Please design the foot that shields a sampler's needle. It hangs level with the tip, rests on whatever the needle enters, and stays there while the needle goes on down through it.

Datum: the needle's axis, y rearwards. Two 4 mm steel rods, 24 g together, carry the foot, at x = 14 and x = -23, y = 0; each ends in an M3 thread 7.5 mm long. The foot has only its own and the rods' weight to bring it down, and slides up to 64.5 mm.

It lands on open cups, 17 mm outside and 15.4 mm inside, and on a flat block with a nozzle 6 mm across that stands 4 mm proud. The needle is 1.1 mm thick. A round seal on it, 9 mm across, must come down onto that nozzle. Syringe and needle are changed from the front.

Room: x from -31 to 22, y from -12 to 16. Dilute acid drips. 400 a year.

The foot touches glass cups thousands of times, so I want a plastic. Acetal mills cleanly and holds a thread. Strong mineral acid attacks it, so it must be wiped, and I treat it as a wearing part.

It is a plain block, 45 × 18 × 7.5 mm, milled in two set-ups. The thickness equals the rods' thread, and both rods screw straight in.

The gate for the needle is 9.5 mm wide, so the 9 mm seal can sink into it and reach the nozzle, which also stands in the gate. A smaller hole would stop the seal on top of the foot. The gate is narrower than a cup's 15.4 mm mouth, so the foot still bears on the rim at both sides and behind.

It is open at the front, so needle and seal can be drawn out forwards without taking the foot off. Foot and rods weigh about 30 g; whether that always frees a wet foot is to be tested.

CAD program (CadQuery, mm):

```python
"""Needle guide. Guards the needle, and stays behind on the vial or port; the needle comes out through its gate."""

import cadquery as cq

SEAL_D = 9
RODS = (14, -23)
GUIDE_T = 7.5
GUIDE_Y, GUIDE_GATE = (-7, 11), SEAL_D + 0.5

guide = (
    cq.Workplane("XY")
    .moveTo((RODS[0] + RODS[1]) / 2, (GUIDE_Y[0] + GUIDE_Y[1]) / 2)
    .rect(RODS[0] - RODS[1] + 8, GUIDE_Y[1] - GUIDE_Y[0])
    .extrude(GUIDE_T)
    .edges("|Z")
    .fillet(3)
    .pushPoints([(0, -GUIDE_GATE / 2)])
    .slot2D(2 * GUIDE_GATE, GUIDE_GATE, 90)
    .cutBlind(GUIDE_T)
    .pushPoints([(x, 0) for x in RODS])
    .circle(3 / 2)
    .cutBlind(GUIDE_T)
)

result = guide
```
